Please design one intermediate gear to serve three gearboxes of a cleaning robot: two mop drives and a side brush drive. It turns on a fixed 2 mm steel pin between two thrust faces. The lower face is the datum; the upper is at 8.9 mm. A 12-tooth pinion drives it (module 0.6, shift +0.3, 15.0 mm away, from 3.9 to 9.2 mm). It drives an output gear of module 0.7, shift −0.3, from 0.2 to 4.7 mm: 42 teeth at 18.9 mm in the mop drives, 36 teeth at 16.8 mm in the other. A barrel 13 mm across rises from the 42-tooth gear. Pressure angle is 20°. The mop output peaks at 0.3 N m, and this gear turns at up to 630 rpm, greased and enclosed. Quantity: 900,000 a year.

Both meshes follow from the centre distances: a wheel of 38 teeth, module 0.6, and a pinion of 12 teeth, module 0.7. The pinion is shifted +0.3 against undercutting and the wheel −0.3, to match their mates.

At peak the pinion carries 300 / 14.7 = 20 N over 4.5 mm of tooth, about 22 MPa. Acetal takes that, runs well on a steel pin and moulds both gears in one piece, so they can't slip on each other.

The pinion runs from 0.2 to 5.5 mm and the wheel from there to 8.7, so the wheel passes 0.8 mm over the output gear. Its tip radius of 11.8 mm clears the barrel by 0.6. The length of 8.5 leaves 0.4 mm of end play, and the bore is 2.2 mm.

A ring 1.2 mm deep is recessed in the wheel's face. It leaves a 2 mm web, which cools more evenly, and gives the gate's mark a place below the face.

CAD program (CadQuery, mm):

```python
"""Middle gear, drawn upside down: the wheel's recessed face is on z = 0 and the pinion points to +z.
In the gearbox that face is on top, 8.7 mm above the lower thrust face."""

import math
import cadquery as cq

MIDDLE_WHEEL, MIDDLE_PINION = (0.6, 38, -0.3), (0.7, 12, 0.3)
BACKLASH = 0.06
GEAR_L = 8.5
GEAR_FACE = 3.2
PIN_BORE = 2.2


def polar(r, angle):
    return (r * math.cos(math.radians(angle)), r * math.sin(math.radians(angle)))


def tip(gear):
    return gear[0] * (gear[1] / 2 + 1 + gear[2])


def teeth(gear, z=0):
    """An involute gear's outline at height z, with a tooth on +x."""
    module, count, shift = gear
    pitch, pressure = module * count / 2, math.radians(20)
    base, root = pitch * math.cos(pressure), pitch - module * (1.25 - shift)
    high = tip(gear)
    middle = (base + high) / 2

    def involute(r):
        return math.tan(math.acos(base / r)) - math.acos(base / r)

    def half(r):
        thickness = module * (math.pi / 2 + 2 * shift * math.tan(pressure)) - BACKLASH
        return math.degrees(thickness / (2 * pitch) + involute(pitch) - involute(max(r, base)))

    outline = cq.Workplane("XY", origin=(0, 0, z)).moveTo(*polar(root, half(root) - 360 / count))
    for k in range(count):
        turn = 360 * k / count
        outline = (
            outline
            .lineTo(*polar(root, turn - half(root)))
            .lineTo(*polar(base, turn - half(base)))
            .threePointArc(polar(middle, turn - half(middle)), polar(high, turn - half(high)))
            .lineTo(*polar(high, turn + half(high)))
            .threePointArc(polar(middle, turn + half(middle)), polar(base, turn + half(base)))
            .lineTo(*polar(root, turn + half(root)))
        )
    return outline.close()


wheel = MIDDLE_WHEEL
pinion = MIDDLE_PINION
bore = PIN_BORE

gear = teeth(wheel).extrude(GEAR_FACE)
gear = gear.union(teeth(pinion, GEAR_FACE).extrude(GEAR_L - GEAR_FACE))
gear = gear.cut(cq.Workplane("XY").circle(tip(wheel) - 3).circle(tip(pinion) - 0.6).extrude(1.2))
gear = gear.cut(cq.Workplane("XY").circle(bore / 2).extrude(GEAR_L))

result = gear
```
